Inside a plate washer, pumps and valves stand left of this wall and mains electrics right of it. A leaking hose must not wet the right side.

Datum: wall plane x 0, housing front y 0, floor z 0, in mm.
- The floor starts at y 14. The rear panel stands at y 381, leaning in to 379 at its top, z 98.
- A valve block, already on that panel, reaches forward to y 345 and right to x -8, from z 41 up.
- M4 threads in the floor: x -14, y 50, 210 and 320.
- A tray begins at x 4. It lies from y 8 to 189 and drains over its front edge.
- Pumps with their hose ends reach z 74. Those of the liquid pump, at y 104, reach z 64.
- Two 7 mm hoses cross at y 87 and 112, their centres 76 or more above the floor, and move with the washing head.
- The wall carries a 60 g valve on its left, with M3 threads at y 152 and 168, z 79.
- Wires cross through a 16 mm grommet at y 325, z 74.
- Salt buffer, 70% ethanol wipes.
- 1,000 a year.

Buffer will stand against the foot of this wall, so it is stainless, 1.5 mm thick, laser-cut and folded once. The foot turns left over the threaded points, which leaves the right side free for a bead of sealant in the gap before the tray.

The wall is 105 mm high, 31 mm above the highest hose end on the pumps. Ahead of y 125 it drops to 60 mm: the hoses to the head cross there, and their undersides stay about 12 mm clear of the edge. A 6 mm radius rounds the inner corner of that step. The liquid pump's hose ends stand beside this low part and reach 4 mm above it, so a leak there can spray across; the tray lies behind it to catch that.

It runs from y 14 to y 378. That leaves 1 to 3 mm to the leaning rear panel, little enough for sealant to close. The foot reaches under the valve block, so the wall can't come straight down: it is lowered 50 mm further forward, then pushed back. The valve's two holes are 3.4 mm and the grommet's hole is 16 mm, both well above the floor.

The part in CadQuery (millimetres):

```python
"""Partition. Parts pumps and valves from the electrics over the whole floor; the head's hoses cross its low front part.

Drawn where it stands in the washer: the wall plane lies at x 134 and the floor at z 26; y is the brief's.
"""

import cadquery as cq

RIM = 24
BASE_T, THIN, THICK = 2, 1.5, 3
FLOOR = RIM + BASE_T
DECK_Y = (8, 189)
DECK_CORNER = 4
BASE_FRONT = DECK_Y[0] + DECK_CORNER + 2  # the floor starts here, behind the tray's front edge
PARTITION_X, PARTITION_Y, PARTITION_H, KERB = 134, (BASE_FRONT, 378), 105, (125, 60)  # the low front part: its end and height
PARTITION_SCREWS = [(PARTITION_X - 14, y) for y in (50, 210, 320)]
WIRE_HOLE, GROMMET_D = (325, 100), 16
SHUT_OFF_AT = (160, 105)
SHUT_OFF_HOLES = [(-8, 0), (8, 0)]
CLEAR = {3: 3.4, 4: 4.5}


def shifted(points, x, y):
    return [(x + u, y + v) for u, v in points]


def holes(plane, origin, points, d):
    """Cutters for holes through a sheet at the plane."""
    return cq.Workplane(plane, origin=origin).pushPoints(points).circle(d / 2).extrude(2 * THICK, both=True)


z, top, (end, low) = FLOOR + THIN / 2, FLOOR + PARTITION_H, KERB
inner, outer = PARTITION_X - THIN / 2, PARTITION_X + THIN / 2
bend = FLOOR + 2 * THIN  # where the bend, of inside radius THIN, meets the wall

part = (
    cq.Workplane("XZ", origin=(0, PARTITION_Y[0], 0))
    .moveTo(PARTITION_X - 22, FLOOR)
    .lineTo(outer - 2 * THIN, FLOOR)
    .tangentArcPoint((outer, bend), relative=False)
    .lineTo(outer, top)
    .lineTo(inner, top)
    .lineTo(inner, bend)
    .tangentArcPoint((inner - THIN, FLOOR + THIN), relative=False)
    .lineTo(PARTITION_X - 22, FLOOR + THIN)
    .close()
    .extrude(-(PARTITION_Y[1] - PARTITION_Y[0]))
)

front = (
    cq.Workplane("XY", origin=(PARTITION_X - THIN, 0, FLOOR + low))
    .box(2 * THIN, end, PARTITION_H - low, centered=False)
    .edges("|X and >Y and <Z")
    .fillet(6)
)

result = (
    part.cut(front)
    .cut(holes("XY", (0, 0, z), PARTITION_SCREWS, CLEAR[4]))
    .cut(holes("YZ", (PARTITION_X, 0, 0), [WIRE_HOLE], GROMMET_D))
    .cut(holes("YZ", (PARTITION_X, 0, 0), shifted(SHUT_OFF_HOLES, *SHUT_OFF_AT), CLEAR[3]))
)
```
